Technicians walk in the aisle of a medicine storage cabinet. This panel is one of four equal ones in its floor. It lies on the room's solid floor.

- Datum: the aisle's middle and the panel's near edge, where the previous panel ends. The next panel starts 960 mm further on.
- A levelling foot, 40 mm across, stands on the room's floor 395 mm left of the middle and 500 mm from the near edge. It must hold the panel in place.
- Post feet limit the width to 765 mm on each side.
- Moving machinery passes 23 mm above the room's floor.
- A cable duct, 76 mm wide with its middle 545 mm left, is fixed on top with 2.9 mm tapping screws that reach 7.5 mm into the panel.
- Load: one person with tools. Dry room, carton dust.
- 1,200 panels a year.

The room's floor carries the load, so the panel only has to lie flat, hold screws and wipe clean. Painted plywood does all three and is routed in one set-up.

It is 12 mm thick. The duct's screws go 7.5 mm deep and leave 4.5 mm under their tips, and the machinery passes 11 mm above the surface.

The width of 1,220 mm is that of a standard sheet, so two panels of 958 mm come from a 2,440 mm length without a cut along the side. It reaches 610 mm to each side, past the duct's outer edge at 583 mm and well inside the post feet.

One hole of 41 mm fits round the levelling foot with 0.5 mm all round. That locates the panel without any screw into the customer's floor, and the duct, which runs on across the seams and is screwed to every panel, keeps it from turning about the foot.

The panel is 958 mm long, 1 mm short at each end of its 960 mm, which leaves a gap of 2 mm between two of the four. Without a gap, if paint and cutting make each of them 0.5 mm too long, they need 1.5 mm of play between the first foot and the last, and the holes give 1 mm. The gap takes up the 0.5 mm at each seam, and also the 1 mm by which the holes let two panels move together. The brief's 0 and 960 mm are the middles of the gaps: the hole's middle lies 500 mm from there, at the foot, and 499 mm from the panel's own near edge.

CAD program (CadQuery, mm):

```python
"""Floor panel."""

import cadquery as cq

BAY = 960
FLOOR_T, FLOOR_W, FLOOR_SEAM_Y = 12, 1220, 665
FLOOR_GAP = 2  # between two panels, for paint and cutting
RAIL_X = -395
RAIL_FEET_Y = [205 + BAY * k for k in range(5)]

length = BAY  # from the middle of one gap to the middle of the next
foot_y = RAIL_FEET_Y[1] - FLOOR_SEAM_Y

board = (
    cq.Workplane("XY")
    .center(0, length / 2)
    .rect(FLOOR_W, length - FLOOR_GAP)
    .extrude(FLOOR_T)
    .faces(">Z")
    .workplane(origin=(0, 0, 0))
    .pushPoints([(RAIL_X, foot_y)])
    .hole(41)  # located by the levelling foot
)

result = board
```
